- Joins the elbow hub and the wrist block of a robot arm, whose end faces are 123 mm apart.
- Each neighbour has a 44 mm spigot, 32 mm long, to be bonded and cross-pinned with 4 mm pins 16 mm from its face. The pins lie in the plane in which the arm bends. Both spigots are bored 34 mm, and the hub's has a notch 20 mm wide on the arm's far side, from 3 mm off its face to its tip.
- A 31 mm motor lies inside. Its rear end, with two cable sockets, is 31 mm from the hub's face and must be reachable from the arm's far side, square to the bending plane.
- The cover for that opening is 24 mm wide and 2 mm thick, with two M3 screws 46 mm from the hub's face, 16 mm apart. A cable clip takes one M4 screw 80 mm from that face, 5.5 mm off the middle.
- Load: 70 N m of bending at the elbow drive's peak.
- 20 a year, dry.

The spigots fix the 44 mm bore. I take 55 mm outside, turned from 6061-T6 tube. Strength is no issue: 70,000 / 9,500 mm³ = 7 MPa. The 5.5 mm wall is there for the flat.

On the far side 3 mm is milled away over the first 88 mm, which gives a seat 25 mm wide for the 24 mm cover. At least 2.5 mm of wall is left under it, and 4 mm at the M3 screws, which gives eight turns of thread.

The window in that flat is 20 x 37 mm and runs from 3 to 40 mm from the hub's end, so the sockets at 31 mm lie within it, over the notch in the hub's spigot. It is square to the bending plane, near the neutral axis, where the missing metal costs little.

Pin holes are reamed through both sides, 16 mm from each end, in the middle of each spigot.

The model, in CadQuery:

```python
"""Forearm tube. z runs along it from the elbow's axis, so the hub's face is at z = 72; x points to the arm's far side, and y lies in the bending plane."""

import cadquery as cq

CLIPS = {"Cable clip": (6.6, 10, 1.2, 4, 11.5), "Conduit guide": (16, 12, 1.4, 5, 16)}  # P-clips: bore, width, band, screw, and its distance from the bore; the first squeezes a 7 mm cable
DOWEL_FIT = 0.02  # a dowel's hole is reamed so much under in the piece that holds it, and so much over in the piece that it locates
HUB_NOSE = 72
TUBE_D = 55
TUBE_BORE = 44
TUBE_END = 195
SPIGOT_L = 32
HUB_CHANNEL = ((38, 64), (-10, 10), -8)
TUBE_PIN_X = (HUB_NOSE + SPIGOT_L / 2, TUBE_END - SPIGOT_L / 2)
TUBE_FLAT = 24.5
TUBE_FLAT_END = 160
TUBE_WINDOW = (75, 112)
TUBE_COVER_SCREWS, TUBE_CLIP_AT = [(118, -8), (118, 8)], (152, -6)  # as seen from the far side


def on_flat(spots):
    """Places (along, across) on the flat far side of the tube, whose z runs along it."""
    return cq.Workplane("YZ", origin=(TUBE_FLAT, 0, 0)).pushPoints([(-v, u) for u, v in spots])


TUBE_CLIP_SCREW = [(TUBE_CLIP_AT[0], TUBE_CLIP_AT[1] + CLIPS["Cable clip"][4])]

tube = (
    cq.Workplane("XY", origin=(0, 0, HUB_NOSE))
    .circle(TUBE_D / 2)
    .circle(TUBE_BORE / 2)
    .extrude(TUBE_END - HUB_NOSE)
    .edges("%CIRCLE")
    .chamfer(0.5)
)

pins = (
    cq.Workplane("XZ")
    .pushPoints([(0, x) for x in TUBE_PIN_X])
    .circle((4 + DOWEL_FIT) / 2)
    .extrude(TUBE_D / 2, both=True)
)

flat = cq.Workplane("XY", origin=(TUBE_FLAT, 0, HUB_NOSE)).box(
    TUBE_D - TUBE_FLAT, TUBE_D, TUBE_FLAT_END - HUB_NOSE, centered=(False, True, False)
)

window = (
    cq.Workplane("XY", origin=(0, 0, TUBE_WINDOW[0]))
    .box(
        TUBE_FLAT,
        HUB_CHANNEL[1][1] - HUB_CHANNEL[1][0],
        TUBE_WINDOW[1] - TUBE_WINDOW[0],
        centered=(False, True, False),
    )
    .edges("|X")
    .fillet(7.5)
)

cover_screws = on_flat(TUBE_COVER_SCREWS).circle(3 / 2).extrude(-6)
clip_screw = on_flat(TUBE_CLIP_SCREW).circle(4 / 2).extrude(-6)

result = tube.cut(pins).cut(flat).cut(window).cut(cover_screws).cut(clip_screw)
```
